- The ring turns round the stator of a drone motor, at up to 8,500 rpm. It carries the magnets and closes their magnetic circuit.
- Stator: 42 mm across. Air gap: 0.25 mm.
- Magnets: fourteen, each 1.5 mm thick, 20 mm long and 19° wide, bonded inside the ring. They give about 1.13 T in the gap.
- At the top, a cap 49.5 mm across enters the ring with a 2 mm spigot of 45.44 mm. The magnets stop against the spigot's end.
- The motor's fixed flange lies 25.5 mm below the cap's shoulder.
- Torque to pass to the cap: 1.19 N m.
- Yearly need: 1,800.

Flux has to pass round the ring from magnet to magnet, so it must be magnetic steel; aluminium would leave the circuit open. Mild steel does this and turns easily.

The bore follows from the stack inside: 42 + 2 x (0.25 + 1.5) = 45.5 mm. The outside is flush with the cap at 49.5 mm, which leaves a 2 mm wall. Half of each magnet's flux goes each way: 1.13 T x 7.0 x 20 / (2 x 2 x 23) gives about 1.7 T, close to the steel's knee. A thinner wall would saturate.

The length is 23 mm: 2 for the spigot, 20 for the magnets and 1 beyond them. That leaves 2.5 mm over the fixed flange. A 0.3 mm chamfer at the top of the bore leads the spigot in.

The ring is turned and bored from tube in one chucking, so that inside and outside run true, and then parted off.

The part in build123d (millimetres):

```python
"""Flux ring. z = 0 is its lower end; the cap's shoulder sits on its top, at z = 23."""

from build123d import *

STATOR_D = 42
AIR_GAP = 0.25
MAGNET_T = 1.5
BELL_D = 49.5
RING_H = 23
RING_BORE = STATOR_D + 2 * (AIR_GAP + MAGNET_T)  # leaves 2 of steel, which carry the magnets' flux at about 1.7 T
LEAD_IN = 0.3

with BuildPart() as ring:
    with BuildSketch():
        Circle(BELL_D / 2)
        Circle(RING_BORE / 2, mode=Mode.SUBTRACT)
    extrude(amount=RING_H)
    chamfer(ring.edges().group_by(Axis.Z)[-1].sort_by(SortBy.RADIUS)[0], LEAD_IN)

result = ring.part
```
